Position pick-up for a miniature stage: it rides under a moving ceramic bar and connects two printed tracks below. Take the datum on the bar's underside above the contact line, midway between the tracks; x along the travel, z up, in mm.

- Tracks at y ±0.725, surface at z −0.7. One is 1.5 wide, the other 1.0.
- Both must be touched at x 0, with about 0.05 N each, over ±1.5 of travel.
- Flat bar surface for bonding: x −6.6 to 0.4, y −1.35 to 1.6.
- The contact must slide both ways without digging in, unlubricated, at 2 K in vacuum.
- Non-magnetic throughout, including any plating.
- Yearly quantity: 300.

The contact has to be a spring and a conductor at once, so it is beryllium copper strip, 0.08 thick, laser cut, bent and gilded without nickel. At 300 a year a stamping tool would not pay.

A root 2 long and 2.05 wide is bonded to the bar. Two fingers, 0.6 wide and 1.45 between centres, leave it at 10° downward. Separate fingers let each find its own track. Each runs straight for about 3.5, which brings it down to the tracks at x 0. There it curves over a 0.5 radius until it points 30° upward, so a smooth curve slides in both directions.

Over 3.6 of length a finger's stiffness is 3EI/L³ = 0.2 N/mm. Forming it 0.3 lower than it sits therefore gives 0.06 N. The shape shown is the fitted one.

CAD program (CadQuery, mm):

```python
"""Wiper. Two fingers on a common root; the origin is on the root's top, where the bend begins."""

from math import cos, radians, sin
import cadquery as cq

BAR_H = 7
BAR_Z = 6
CHANNEL_W, CHANNEL_Y, CHANNEL_Z = 4.3, -2.4, 1.1
CHANNEL_BACK = CHANNEL_Y + CHANNEL_W / 2
SENSOR_T = 0.65
TRACK_T = 0.05
TRACK_MARGIN = 0.35
TRACK_GAP = 0.2
RETURN_W, RESISTOR_W, COLLECTOR_W = 0.5, 1.5, 1
TRACK_Z = CHANNEL_Z + SENSOR_T
RETURN_Y = CHANNEL_BACK - TRACK_MARGIN - RETURN_W / 2
RESISTOR_Y = RETURN_Y - RETURN_W / 2 - TRACK_GAP - RESISTOR_W / 2
COLLECTOR_Y = RESISTOR_Y - RESISTOR_W / 2 - TRACK_GAP - COLLECTOR_W / 2
WIPER_T = 0.08
WIPER_ROOT = 2
WIPER_TIP = 0.4
FINGER_W = 0.6
WIPER_ANGLE = 10
WIPER_LIFT = 30
WIPER_R = 0.5
WIPER_W = RESISTOR_Y - COLLECTOR_Y + FINGER_W
WIPER_Z = BAR_Z - BAR_H / 2
WIPER_DROP = WIPER_Z - WIPER_T - TRACK_Z - TRACK_T
FINGER_L = (WIPER_DROP - (2 * WIPER_R + WIPER_T) * (1 - cos(radians(WIPER_ANGLE)))) / sin(radians(WIPER_ANGLE))

bend_r = WIPER_R + WIPER_T / 2
angle, lift = radians(WIPER_ANGLE), radians(WIPER_LIFT)

path = (
    cq.Workplane("XZ")
    .moveTo(-WIPER_ROOT, -WIPER_T / 2)
    .hLine(WIPER_ROOT)
    .tangentArcPoint((bend_r * sin(angle), -bend_r * (1 - cos(angle))))
    .line(FINGER_L * cos(angle), -FINGER_L * sin(angle))
    .tangentArcPoint((bend_r * (sin(angle) + sin(lift)), bend_r * (cos(angle) - cos(lift))))
    .line(WIPER_TIP * cos(lift), WIPER_TIP * sin(lift))
    .wire()
)

wiper = (
    cq.Workplane("YZ", origin=(-WIPER_ROOT, 0, -WIPER_T / 2))
    .rect(WIPER_W, WIPER_T)
    .sweep(path)
    .cut(
        cq.Workplane("XY").box(
            2 * FINGER_L, WIPER_W - 2 * FINGER_W, WIPER_Z, centered=(False, True, True)
        )
    )
)

result = wiper
```
